Fingers and falling coal must be kept out of a wheel drive. The datum is the gear's axis on the face of the side plate. The gear is 84 mm across and lies 6.3 to 22.3 mm from the plate. A 44 mm pinion lies level with it at x = −60. A 54 mm hub runs on to a 78 mm sprocket, 75.3 to 82.3 from the plate; the rail's edge is at 88.3. A chain passes 28.5 mm below the axis, and up to 5.5 mm higher in bends. A second gear meshes from straight below. Its own cover reaches up to 51 mm below the axis, with a 55 mm wide tongue that closes the space under the hub. The plate has M4 threads at (53, −20) and (−113, 0). The guard must go on from above with wheel and sprocket in place. Make 80 a year; it carries no load.

The guard is one hollow piece with two depths. At 80 a year a mould won't pay, and folded sheet would need many welds, so it is sintered from PA12 powder.

Next to the plate a housing rounds over gear and pinion, with 2 mm walls, 2.5 mm clear of the gear's tips. A 1.5 mm sheet closes it 0.8 mm past the gear's face. Its sides go down to 50 mm below the axis, 1 mm short of the lower cover, and a floor shuts it under the pinion. From there a tunnel reaches 85.8 mm out over the sprocket, 3 mm clear of its tips. It ends 19 mm below the axis, 9.5 mm above the chain on straight rail and about 4 mm in bends.

That keeps falling coal out, but from below it doesn't keep fingers out. The 9.5 mm gap lets one in, and the sprocket meets the chain only 17 mm behind the tunnel's edge; between housing and chain the tunnel is open below, 46 mm wide. A deeper skirt would strike the chain in bends before it shut the gap. So the robot may run only where nobody can reach its trolleys, and hands go near them only with the main switch off. The guard alone misses the need, so the lead engineer must accept these terms or ask for a further cover from below.

A yellow label, 50 mm square, warns of crushed hands with the sign ISO 7010 W024. It is glued on the tunnel's side away from the pinion, which faces the trolley's end, with the thick adhesive that rough plastic needs. A seat 0.4 mm deep keeps its edges from catching and leaves 1.6 mm of wall.

A 57 mm slot, open downwards, lets the guard drop over the hub. It comes down 26 mm off the plate, so that its floor misses the pinion, and then slides on. That far out the tunnel would strike the rail, so this is done on the bench. Two ears, 3 mm thick, take the screws.

The model, in CadQuery:

```python
"""Left gear guard."""

import cadquery as cq

CLEAR = {3: 3.4, 4: 4.5, 5: 5.5, 6: 6.6, 8: 9, 10: 11}  # clearance holes, ISO 273 medium
PLATE = 12.7
CHAIN_X = 43.5
PLATE_OUT = 135
PLATE_IN = PLATE_OUT - PLATE
AXLE_Y = 105
HUB_D = 54
SPROCKET_W = 7
SPROCKET_D = 78
SPROCKET_X = CHAIN_X - SPROCKET_W / 2
MODULE = 2
GEAR_TEETH = 40
PINION_TEETH = 20
GEAR_X = 100
GEAR_D = MODULE * (GEAR_TEETH + 2)
PINION_Y = AXLE_Y - MODULE * (GEAR_TEETH + PINION_TEETH) / 2
GUARD_R, GUARD_WALL, GUARD_SHEET, GUARD_DEPTH, GUARD_SKIRT = GEAR_D / 2 + 2.5, 2, 1.5, PLATE_IN - GEAR_X + 0.8, -50  # the guards are drawn about their shafts
TUNNEL_R = SPROCKET_D / 2 + 3
TUNNEL_DEPTH = PLATE_IN - SPROCKET_X + 3.5
TUNNEL_SKIRT = -19
SIGN_W, SIGN_H, SIGN_Y, SIGN_SUNK = 51, 48, -17, 0.4  # seat of a 50 mm square warning label; round the tunnel its 48 of height make 51.5
SIGN_Z = (GUARD_DEPTH + GUARD_SHEET + TUNNEL_DEPTH - SIGN_W) / 2  # in the middle of the tunnel's free length
GUARD_SLOT = HUB_D + 3
GUARD_EARS = ((-53, -20), (113, 0))
EAR_R = 6
EAR_T = 3


def archway(r, skirt, reach=0, z=0):
    """Round over the origin and over a second centre at reach, with straight sides down to the skirt."""
    section = cq.Workplane("XY", origin=(0, 0, z)).moveTo(-r, skirt).lineTo(-r, 0)
    if reach:
        section = (
            section.tangentArcPoint((0, r), relative=False)
            .lineTo(reach, r)
            .tangentArcPoint((reach + r, 0), relative=False)
        )
    else:
        section = section.threePointArc((0, r), (r, 0))
    return section.lineTo(reach + r, skirt).close()


def make_right_gear_guard():
    """Covers wheel gear, pinion and sprocket. It stands on the side plate at z = 0, with the pinion at +x."""
    pinion = AXLE_Y - PINION_Y
    seat = (  # for the warning label, on the side away from the pinion
        cq.Workplane("XY")
        .box(2 * TUNNEL_R, SIGN_H, SIGN_W, centered=False)
        .translate((-2 * TUNNEL_R, SIGN_Y, SIGN_Z))
        .cut(archway(TUNNEL_R + GUARD_WALL - SIGN_SUNK, TUNNEL_SKIRT).extrude(TUNNEL_DEPTH))
    )
    (left_x, left_y), (right_x, right_y) = GUARD_EARS
    ears = (
        cq.Workplane("XY")
        .pushPoints([(left_x + EAR_R, left_y), (right_x - EAR_R, right_y)])
        .slot2D(4 * EAR_R, 2 * EAR_R)
        .pushPoints(GUARD_EARS)
        .circle(CLEAR[4] / 2 + 0.25)
        .extrude(EAR_T)
    )
    floor = (  # floor under the pinion
        cq.Workplane("XY")
        .box(pinion, GUARD_WALL, GUARD_DEPTH, centered=False)
        .translate((GUARD_R, GUARD_SKIRT, 0))
    )
    sheet_top = GUARD_DEPTH + GUARD_SHEET
    return (
        archway(GUARD_R + GUARD_WALL, GUARD_SKIRT, pinion)
        .extrude(sheet_top)
        .union(archway(TUNNEL_R + GUARD_WALL, TUNNEL_SKIRT).extrude(TUNNEL_DEPTH))
        .union(ears)
        .cut(archway(GUARD_R, GUARD_SKIRT, pinion).extrude(GUARD_DEPTH))
        .cut(archway(TUNNEL_R, TUNNEL_SKIRT, z=sheet_top).extrude(TUNNEL_DEPTH - sheet_top))
        .cut(archway(GUARD_SLOT / 2, GUARD_SKIRT).extrude(TUNNEL_DEPTH))
        .union(floor)
        .cut(seat)
    )


result = make_right_gear_guard().mirror("YZ")
```
